A toothed belt drives the tilt axis of a welding robot's wrist. Its small servo motor hangs on a plate that must slide to tension the belt, and then stay put.

Datum: motor axis on the forearm's flat side face; x toward the wrist.

- Motor from behind: 40 mm square, pilot Ø30, four M4 screws on Ø46.
- Forearm threads: M4 at x ±16, y ±28.5.
- Travel: 2 mm each way along x.
- A fixed Ø6 pin stands 16 mm high at x 119, y 0. It can take a push along x.
- Belt runs at y ±16, from 6 to 15 mm above the face. The motor's pulley, Ø36 over its rims, begins 4.5 mm above the face.
- A cover leaves 19 mm of height.
- Load on the motor shaft: about 80 N toward the wrist.
- Adjustable by one fitter with hand tools; 400 a year.

One fitter can't pull a motor back and tighten screws at once, so the plate has its own jack. A tongue 16 mm wide runs forward between the belt's two runs and ends in a lug, bent up 90°. An M4 screw through the lug pushes on the fixed pin and drives the plate away from the wrist.

I use 4 mm S235, laser cut and bent, with zinc against rust. Four millimetres gives each M4 motor screw a full diameter of thread, and 80 N hardly loads it. The lug is 18 mm high, 1 mm under the cover, with its screw 12 mm above the forearm.

The body is 48 x 67 mm. Its four slots allow ±2 mm of travel, and a Ø30.3 hole centres the motor by its pilot.

The part in FreeCAD (millimetres):

```python
"""J5 motor plate."""

import math
import FreeCAD as App
import Part
from FreeCAD import Vector

UP = Vector(0, 0, 1)
FRONT = Vector(1, 0, 0)
LEFT = Vector(0, 1, 0)


def circle_of(count, pcd, start=0):
    turns = [math.radians(start + 360 * k / count) for k in range(count)]
    return [(pcd / 2 * math.cos(t), pcd / 2 * math.sin(t)) for t in turns]


def corners(across, along):
    return [(u * across / 2, v * along / 2) for u, v in ((1, 1), (-1, 1), (-1, -1), (1, -1))]


FOREARM_L = 650

# AC servo motor 40 frame 100 W
PILOT_D = 30
PCD = 46
SCREW = 4
CLEAR = 4.5

BELT_SPAN = {"J5": 240, "J6": 175}  # 580 and 450 mm belts on 20 teeth
SLIDE_POINTS = corners(32, 57)
MOTOR_PLATE_T = 4
SLIDE = 2
WRIST_PLATE = (48, 67)
JACK_LUG = (16, 18)
JACK_Z = 12
JACK_X = 512


def leg(x, width, radius, t, height, corner):
    """A bend and its leg, folded up by 90 degrees from the end of the flat at x."""
    y = -width / 2
    outer = radius + t
    s = math.sqrt(0.5)
    p = [Vector(x, y, 0), Vector(x + outer, y, outer), Vector(x + outer, y, height),
         Vector(x + radius, y, height), Vector(x + radius, y, outer), Vector(x, y, t)]
    outside = Part.Arc(p[0], Vector(x + outer * s, y, outer - outer * s), p[1])
    inside = Part.Arc(p[4], Vector(x + radius * s, y, outer - radius * s), p[5])
    profile = Part.Wire([
        outside.toShape(),
        Part.makeLine(p[1], p[2]),
        Part.makeLine(p[2], p[3]),
        Part.makeLine(p[3], p[4]),
        inside.toShape(),
        Part.makeLine(p[5], p[0]),
    ])
    folded = Part.Face(profile).extrude(LEFT * width)
    top_corners = [e for e in folded.Edges
                   if abs(e.CenterOfMass.z - height) < 1e-4
                   and abs(abs(e.CenterOfMass.y) - width / 2) < 1e-4]
    return folded.makeFillet(corner, top_corners)


def slot(u, v, length, width, t):
    """A slot along x, with its length between the centres of its ends."""
    a, r = length / 2, width / 2
    outline = Part.Wire([
        Part.makeLine(Vector(u - a, v - r, 0), Vector(u + a, v - r, 0)),
        Part.Arc(Vector(u + a, v - r, 0), Vector(u + a + r, v, 0), Vector(u + a, v + r, 0)).toShape(),
        Part.makeLine(Vector(u + a, v + r, 0), Vector(u - a, v + r, 0)),
        Part.Arc(Vector(u - a, v + r, 0), Vector(u - a - r, v, 0), Vector(u - a, v - r, 0)).toShape(),
    ])
    return Part.Face(outline).extrude(UP * t)


def slide_cuts(points, t):
    """The motor's pilot, and the slots in which a plate slides to tension its belt."""
    pilot = Part.makeCylinder(PILOT_D / 2 + 0.15, t)
    return [pilot] + [slot(u, v, 2 * SLIDE, CLEAR, t) for u, v in points]


joint = "J5"

bend_x = JACK_X - 2 * MOTOR_PLATE_T - FOREARM_L + BELT_SPAN[joint]
across, along = WRIST_PLATE

plate = Part.makeBox(across, along, MOTOR_PLATE_T, Vector(-across / 2, -along / 2, 0))
plate = plate.makeFillet(3, [e for e in plate.Edges if e.BoundBox.ZLength > MOTOR_PLATE_T / 2])
tongue = Part.makeBox(bend_x, JACK_LUG[0], MOTOR_PLATE_T, Vector(0, -JACK_LUG[0] / 2, 0))
lug = leg(bend_x, JACK_LUG[0], MOTOR_PLATE_T, MOTOR_PLATE_T, JACK_LUG[1], 3)
plate = plate.multiFuse([tongue, lug]).removeSplitter()

cuts = slide_cuts(SLIDE_POINTS, MOTOR_PLATE_T)
cuts += [Part.makeCylinder(SCREW / 2, MOTOR_PLATE_T, Vector(u, v, 0)) for u, v in circle_of(4, PCD, 45)]
cuts.append(Part.makeCylinder(4 / 2, MOTOR_PLATE_T, Vector(bend_x + MOTOR_PLATE_T, 0, JACK_Z), FRONT))

result = plate.cut(cuts).removeSplitter()
Part.show(result)
```
